- Datum: the front face of the front bearing; forward is positive.
- The shaft takes drive from a mitre gear to the wave generator of a robot's last reducer.
- Bearings: two of 10 × 22 × 6, at -28 to -22 and -6 to 0, inner rings tight, with a loose spacer between.
- Mitre gear: bore 8, 3 mm keyway, from -42.9 to -28. It rests against the rear bearing's inner ring and has its own set screw.
- Wave generator: bore 8, 3 mm keyway, from 2 to 14, held from the front by a washer and an M3 screw.
- Keys: 3 × 3 × 8.
- Peak torque 0.61 N m, up to 4,580 rpm, in grease.
- The shaft is built up with its bearings before either end piece is fitted.
- 300 are needed a year.

I start from the order of assembly. Both bearings and the spacer must slide on from the rear, so the only collar stands at the front: 12.5 mm in diameter and 2 mm wide. It stops the front bearing on one side and the wave generator on the other.

The journal is 10.01 mm for a light press. It begins 0.2 mm inside the rear bearing, so the mitre gear touches the bearing's ring and not the shaft's step. Both ends are 7.99 mm, for sliding bores of 8 mm. The front tip stops 0.3 mm inside the wave generator, so that the washer clamps it against the collar. An M3 thread there is 8 mm deep.

Each end has a keyseat 1.8 mm deep. At peak a key carries 0.61 N m / 4 mm = 153 N, which is little for C45. The shaft is 55.7 mm long and turned in two collet chuckings.

The part in CadQuery (millimetres):

```python
"""J6 shaft. Forward is +Z, and the brief's datum, the front face of the front bearing, lies at z = 52."""

import cadquery as cq

PITCH = {3: 0.5}
KEYWAY = {3: (1.8, 1.4)}  # DIN 6885: depth in the shaft, depth in the hub
EDGE = 0.3
PRESS = 0.01


def tapped(piece, m, mouth, end):
    """Cuts a blind tapped hole down the axis. Threads are drawn at their major diameter."""
    thread = cq.Workplane("XY", origin=(0, 0, mouth)).circle(m / 2).extrude(end - mouth)
    drill = cq.Workplane("XY", origin=(0, 0, mouth)).circle((m - PITCH[m]) / 2).extrude(end - mouth - 3 * PITCH[m])
    return piece.cut(thread.union(drill))


def keyseat(piece, shaft, key, length, z):
    """Cuts a shaft's keyseat, toward +X."""
    floor = shaft / 2 - KEYWAY[key][0]
    slot = cq.Workplane("YZ", origin=(floor, 0, z)).slot2D(length, key, 90).extrude(shaft - floor)
    return piece.cut(slot)


SERVO_KEY = (3, 8)  # width, length
J6_UNIT_CAM = (-31, -19)  # the wave generator's back and front
HAND_FRONT = 46
MITRE_BACK = 24
J6_FACE = 85

JOURNAL = 10
BEARING_W = 6
SHOULDER_D = 12.5
END_D = 8
JOURNAL_FIT = JOURNAL + PRESS

MITRE_KEY = 17
MITRE_END = 10
J6_CAM = tuple(J6_FACE + z for z in J6_UNIT_CAM)
END_FIT, END_TAP = END_D - 0.01, 8
J6_SHAFT_END = J6_CAM[1] - 0.3

end_r, journal_r, shoulder_r = END_FIT / 2, JOURNAL_FIT / 2, SHOULDER_D / 2
journal_back = MITRE_BACK + 0.2
shoulder_back = HAND_FRONT + BEARING_W

# Proud corners are chamfered.
piece = (
    cq.Workplane("XZ")
    .polyline(
        [
            (0, MITRE_END),
            (end_r - EDGE, MITRE_END),
            (end_r, MITRE_END + EDGE),
            (end_r, journal_back),
            (journal_r - EDGE, journal_back),
            (journal_r, journal_back + EDGE),
            (journal_r, shoulder_back),
            (shoulder_r - EDGE, shoulder_back),
            (shoulder_r, shoulder_back + EDGE),
            (shoulder_r, J6_CAM[0] - EDGE),
            (shoulder_r - EDGE, J6_CAM[0]),
            (end_r, J6_CAM[0]),
            (end_r, J6_SHAFT_END - EDGE),
            (end_r - EDGE, J6_SHAFT_END),
            (0, J6_SHAFT_END),
        ]
    )
    .close()
    .revolve(360, (0, 0, 0), (0, 1, 0))
)

piece = tapped(piece, 3, J6_SHAFT_END, J6_SHAFT_END - END_TAP)
for z in (MITRE_KEY, sum(J6_CAM) / 2):
    piece = keyseat(piece, END_D, *SERVO_KEY, z)

result = piece
```
